A glove's palm strap hangs from the hub on the back of the hand; this arm carries it out between thumb and index finger. Datum: the hub's underside, x outward, z up, y = 0 in the arm's middle.

- Hub floor: top at z 1.6, as far as a fold that crosses the arm aslant, from x -13.8 at y -10.75 to x -2.4 at y 10.75; beyond it the floor falls away at 55°. A hollow post at x -13.5, 7.4 mm across at the floor and 7.1 at z 9.6, is screwed to the cover. The floor itself must not be bent.
- Notch in the hub's rim: top at z 9.6, corners rounded to 3.5 mm. One side is upright at y -10.75; the other leans out by 27.5° toward the floor, where the notch is 24.3 mm wide, so that the rim can be lowered aslant over the arm.
- Strap: a 2.5 mm tab with its outer face at x 11, held by two 2.2 mm tapping screws along x at y ±4.5, z -6.8. Below, its hollow end is 22 mm wide, reaches x 19.4, and meets the arm near z -12 on a 14° slant.
- The hand fills x below 5 under z -7.
- A thin lead passes from hub to strap, entering at y 7.
- Pull: 20 N down at the screws.
- 1,500 a year.

Twenty newtons hang 24.5 mm from the post, which makes 0.49 N m. The arm is a curved channel, open underneath, with 1.6 mm walls in moulded PC-ABS. Over the floor it is 8 mm high, and bending comes to roughly 10 MPa there.

A sleeve fits over the post with 0.1 mm of play all round and bears on it along 8 mm of height. Post and screw so lead most of the tilt to the cover; the floor under the sleeve takes the straight 20 N.

Outside the hub the back curves down and is dished by up to 2.2 mm between two rounded edges. The underside is cut away for floor and hand. The hollow hides the lead, which enters by a notch at the inner end.

Two 4 mm wide ribs take the strap's screws. Their 1.7 mm holes lie across the mould's draw and are drilled afterwards, which saves a slide. The lower end is cut on the strap's slant.

The part in FreeCAD (millimetres):

```python
"""Strap arm."""

import math
import FreeCAD as App
import Part
from FreeCAD import Vector

DRAFT, SHUT_OFF = 1, 3.5  # of walls, and of windows where a mould's halves shut on each other
FLOOR = 1.6
POST_TOP = 17.5
PILOT_D = 1.7
HEAD_WELL = 4.6
ARM_W, ARM_IN, ARM_OUT, ARM_TOP, ARM_END, ARM_EDGE, ARM_WALL = 21.5, -17, 19.4, 9.6, -16.5, 3.5, 1.6
ARM_BOSS = -13.5
ARM_SLEEVE = 10
ARM_SCREW_Z = -6.8
ARM_LEAD_Y = 7
ARM_BACK = [  # its two raised edges: x, z, slope and radius; and how deep the back is dished between them
    *((x, ARM_TOP, 0, ARM_EDGE, 0) for x in range(ARM_IN - 4, -8, 4)), (-5.3, ARM_TOP - 0.05, 2, ARM_EDGE, 0.1),
    (-1.6, 9.3, 8, 3.3, 1.5), (2.2, 8.6, 13, 3, 2.2), (6, 7.5, 20, 3, 2.2), (9.7, 5.8, 30, 3, 2.2), (13, 3.4, 42, 3, 2.2), (15.7, 0.4, 54, 3.2, 2),
    (17.6, -2.9, 66, 3.8, 1.3), (18.7, -6.3, 77, 4.6, 0.4), (19.1, -9.7, 85, 5.3, 0), (19.3, -13.1, 87, 5.5, 0), (ARM_OUT, ARM_END, 90, 5.5, 0),
]
ARM_DISH = [  # poles of a cubic through 0, 0.72, 0.96 and 1 of the dish: thirds of the half width, and share of the dish
    (-3, 0), (-8 / 3, 1 / 3), (-2, 0.8097778), (-1, 0.9857778), (0, 1.0071111),
    (1, 0.9857778), (2, 0.8097778), (8 / 3, 1 / 3), (3, 0),
]
ARM_MOUTH = App.Placement(Vector(0, 0, -12), App.Rotation(Vector(1, 0, 0), -14))  # arm and strap meet on this slant
STRAP_T = 2.5
STRAP_NEAR = (8.5, -1.5)
STRAP_SCREW = App.Placement(Vector(STRAP_NEAR[0], 0, ARM_SCREW_Z), App.Rotation(Vector(0, 1, 0), -90))
CLAMP_PITCH = 9
STRAP_SCREWS = [STRAP_SCREW * App.Placement(Vector(0, k * CLAMP_PITCH / 2, 0), App.Rotation()) for k in (-1, 1)]


def above(plane):
    """A block that holds all of the arm on the upper side of a plane."""
    return Part.makeBox(100, 100, 100, Vector(-50, -50, 0)).transformed(plane.toMatrix())


def pin(d, tip, root, draft=DRAFT):
    """A round boss or core pin on the z axis: d across at its tip, growing toward its root."""
    height = abs(root - tip)
    return Part.makeCone(d / 2 + height * math.tan(math.radians(draft)), d / 2, height, Vector(0, 0, root), Vector(0, 0, tip - root))


def rectangle(x, y, z):
    """A rectangular wire centred on the z axis."""
    corners = [Vector(i * x / 2, j * y / 2, z) for i, j in ((-1, -1), (1, -1), (1, 1), (-1, 1))]
    return Part.makePolygon(corners + corners[:1])


def rib(x, y, tip, root, draft=DRAFT):
    """A rib or blade on the z axis: x by y at its tip, growing toward its root."""
    grow = 2 * abs(root - tip) * math.tan(math.radians(draft))
    return Part.makeLoft([rectangle(x, y, tip), rectangle(x + grow, y + grow, root)], True, True)


def bore(d, start, end):
    """A drilled hole down the z axis."""
    drill = Part.makeCylinder(d / 2, start - end, Vector(0, 0, end))
    return drill.fuse(Part.makeCone(d / 2, 0, 0.3 * d, Vector(0, 0, end), Vector(0, 0, -1)))


def cover_post(depth=0):
    """A hollow post of the lower shell that takes a screw's head; with depth, its skin is left off."""
    return pin(HEAD_WELL + 2.2 - 2 * depth, POST_TOP - depth, 0)


def arm_section(x, z, slope, edge, dish, foot, depth):
    """Across the arm: its dished back, a rounded edge at each side, and its flanks, which run to a foot on its open underside."""
    out, r = Vector(math.sin(math.radians(slope)), 0, math.cos(math.radians(slope))), edge - depth
    centre = Vector(x, 0, z) - out * edge
    half = ARM_W / 2 - edge - (centre.z - ARM_END) * math.tan(math.radians(DRAFT))
    at = lambda y, high: centre + out * high + Vector(0, y, 0)
    back = Part.BSplineCurve()
    back.buildFromPolesMultsKnots([at(half * k / 3, r - dish * share) for k, share in ARM_DISH],
                                  [4, 1, 1, 1, 1, 1, 4], [0, 1, 2, 3, 4, 5, 6], False, 3)
    feet = [Vector(foot, k * (ARM_W / 2 - depth), ARM_END) for k in (1, -1)]
    edges = [Part.Arc(at(k * half, r), at(k * (half + r * math.sqrt(0.5)), r * math.sqrt(0.5)), at(k * (half + r), 0)).toShape() for k in (1, -1)]
    flanks = Part.makePolygon([at(half + r, 0), *feet, at(-half - r, 0)])
    return Part.Wire([back.toShape(), edges[0], *flanks.Edges, edges[1]])


def arm_form(depth):
    """The strap arm as a solid, with a skin of this depth taken off."""
    start = ARM_BACK[0][0]
    sections = [arm_section(*row, start + k * (STRAP_NEAR[0] - start) / len(ARM_BACK), depth) for k, row in enumerate(ARM_BACK)]
    form = Part.makeLoft(sections, True, False, False, 8)
    end = App.Placement(Vector(ARM_IN + depth + 0.1, 0, ARM_END), App.Rotation(Vector(0, 1, 0), 90 + DRAFT))
    return form.common(above(end))


def arm_relief():
    """What the hub's floor and the hand take out of the arm."""
    side = [(-30, FLOOR), (-2.3, FLOOR), (5, -7), (6, -30), (-30, -30), (-30, FLOOR)]
    return Part.Face(Part.makePolygon([Vector(x, -ARM_W, z) for x, z in side])).extrude(Vector(0, 2 * ARM_W, 0))


def arm_notch():
    """The way in for the palm vibrators' lead."""
    return rib(6, 3.2, FLOOR + 4.4, 0, SHUT_OFF).translated(Vector(ARM_IN, ARM_LEAD_Y, 0))


def arm_moulding():
    """Its sleeve stands over a post that is screwed to the cover, so that the floor isn't bent by the strap's pull."""
    outside, inside, skin = arm_form(0), arm_form(ARM_WALL), arm_form(ARM_WALL / 2)
    boss = Vector(ARM_BOSS, 0, 0)
    arm = outside.fuse(pin(ARM_SLEEVE + 0.5, ARM_TOP - 0.5, 0).translated(boss))
    arm = arm.cut(inside)
    for screw in STRAP_SCREWS:
        blade = rib(10, 4, ARM_SCREW_Z - 2.5, ARM_TOP, 0.6).translated(Vector(STRAP_NEAR[0] + STRAP_T + 5.1, screw.Base.y, 0))
        arm = arm.fuse(blade.common(skin))
    arm = arm.fuse(pin(ARM_SLEEVE, FLOOR, ARM_TOP - 1).translated(boss))
    arm = arm.cut(cover_post(-0.1).translated(boss))
    arm = arm.cut(arm_relief()).cut(arm_notch())
    return arm.common(above(ARM_MOUTH)).removeSplitter()


ARM_HOLES = [(screw, PILOT_D, 0.5 - STRAP_T, -STRAP_T - 6.1) for screw in STRAP_SCREWS]

piece = arm_moulding()
for place, *sizes in ARM_HOLES:
    piece = piece.cut(bore(*sizes).transformed(place.toMatrix()))

result = piece
Part.show(result)
```
